We need one piece to hold a drone's forward depth camera and laser rangefinder in its nose, so that they keep their aim relative to each other. Their backs and the nose's two mounting bosses lie in one plane.

Take the line of the camera's holes, at mid-width, as the datum:
- Camera: two M3 threads, 6 deep, 45 mm apart on the line. Its 3 mm lead leaves in the middle, 5 mm below.
- Nose bosses: two M3 inserts, 48 mm apart, 29 mm below.
- Rangefinder: two M3 threads, 6 deep, 22 mm apart, 51 mm below. Its 2 mm lead leaves midway between them.

The two units weigh 66 g together and see 5 g on landing. The nose leaves 62 mm of width behind the plane, and 14 mm above the datum. It is dry inside. We build 60 drones a year.

All three mounting faces share a plane, so a flat plate does the job and no bend can spoil the aim. The load is only 0.066 x 9.81 x 5 = 3.2 N. I use 1.5 mm 6061, laser-cut, tumbled and anodised.

The plate is 60 mm wide across the camera and boss holes. Below them it narrows to 34 mm, because the rangefinder's holes are only 22 mm apart. It ends 8 mm above the camera's holes, inside the room given.

All six holes are 3.4 mm, for M3 screws driven from behind. A 22 x 14 mm window lets the camera's lead out, and a 9 x 7 mm one the rangefinder's. A second 22 x 14 mm window, between the bosses, only saves weight. The corners are rounded with 3 mm and those of the windows with 2 mm.

The part in build123d (millimetres):

```python
"""Camera bracket. y points up, and the datum, the line of the camera's holes, lies at y = 275."""

from build123d import *

CLEAR = {2.2: 2.6, 2.5: 2.9, 3: 3.4, 4: 4.5, 5: 5.5}
CAMERA_Z = 275
CAMERA_HOLES = [(-22.5, CAMERA_Z), (22.5, CAMERA_Z)]
RECESS_Z = 224
RANGER_W = 30
RANGER_HOLES = [(-11, RECESS_Z), (11, RECESS_Z)]
BRACKET_HOLES = [(-24, 246), (24, 246)]
PLATE_T = 1.5


def camera_bracket_outline():
    with BuildSketch() as plate:
        wide, narrow = BRACKET_HOLES[1][0] + 6, RANGER_W / 2 + 2
        half = [(narrow, RECESS_Z - 7), (narrow, RECESS_Z + 8), (wide, 240), (wide, CAMERA_Z + 8)]
        Polygon(*half, *[(-x, z) for x, z in half[::-1]], align=None)
        fillet(plate.vertices(), 3)
        for z, size in ((CAMERA_Z - 5, (22, 14)), (247, (22, 14)), (RECESS_Z, (9, 7))):
            with Locations((0, z)):
                RectangleRounded(*size, 2, mode=Mode.SUBTRACT)
        with Locations(*CAMERA_HOLES, *RANGER_HOLES, *BRACKET_HOLES):
            Circle(CLEAR[3] / 2, mode=Mode.SUBTRACT)
    return plate.sketch


with BuildPart() as p:
    extrude(camera_bracket_outline(), PLATE_T, dir=(0, 0, 1))

result = p.part
```
